Each cylinder of a pipette has a cup with a seal and a coil spring in it. This part closes the cup. Datum x = 0 is the cup's underside, x upward.
- Cup: Ø6.6 mm, from x 0 to 8.2. Below it the barrel is Ø5.45 mm.
- Spring: Ø4.5 mm outside, pushing up with 3.1 N at x 8.5.
- Piston: Ø3 mm, moving through the middle.
- In the pipette, a fixed rib at x 9.54 takes the spring's push, or up to 8.3 N in all while a tip is being fitted.
- Out of the pipette, the spring and seal must stay in the cup until somebody opens it with a fingernail.
- Room beside the cup: two channels on opposite sides, 3 mm wide, reaching 4.45 mm from the axis and down to x −1.7.
- 60,000 a year.

The part has two states, so it gets a disc for one and hooks for the other. In the pipette the 1 mm disc lies between spring and rib, and the hooks hang 0.26 mm clear of the cup. Taken out, the spring lifts the disc by that 0.26 mm and the hooks catch.

Two arms, 2.6 mm wide and 0.8 mm thick, run down the side channels. Their barbs reach 0.45 mm under the cup and clear the barrel by 0.125 mm. Lifting a barb strains its arm by 1.5 x 0.8 x 0.45 / 8.8² = 0.7 %, which acetal stands many times over. Sloped barbs let the ring snap on from above.

The 3.25 mm hole clears the piston. Pulling the mould across the arms frees the barbs, and one pin forms the hole.

The model, in CadQuery:

```python
"""Cover ring. It rides on the seal spring. Out of the pipette its two arms catch under the cup, and a fingernail lifts them off.

Here x = 0 is the disc's underside, which in the pipette lies about 8.5 mm above the cup's underside; x runs upward.
CUP_X, CUP_TOP and COVER_X are heights in the pipette, where the cup's underside is at 15."""

import cadquery as cq

CONE_D = 4.75
CONE_TAPER = 0.07
CONE_L = 10
BARREL_D = CONE_D + CONE_TAPER * CONE_L
PISTON_D = 3
CUP_X = 15
CUP_TOP = 23.2
CUP_D = 6.6
COVER_T = 1
COVER_PLAY = 0.3
ARM_Y = 1.3
ARM_Z = 4.2
COVER_X = CUP_TOP + COVER_PLAY

catch, inner, barb = CUP_X - COVER_PLAY - COVER_X, CUP_D / 2 + 0.1, BARREL_D / 2 + 0.125

arm = (
    cq.Workplane("XZ")
    .polyline([(COVER_T, 2), (COVER_T, ARM_Z), (catch - 1.2, ARM_Z), (catch - 1.2, inner), (catch - 0.3, barb), (catch, barb), (catch, inner),
               (0, inner), (0, 2)])
    .close()
    .extrude(ARM_Y, both=True)
)
ring = cq.Workplane("YZ").circle(CUP_D / 2).circle((PISTON_D + 0.25) / 2).extrude(COVER_T)

result = ring.union(arm).union(arm.mirror("XY"))
```
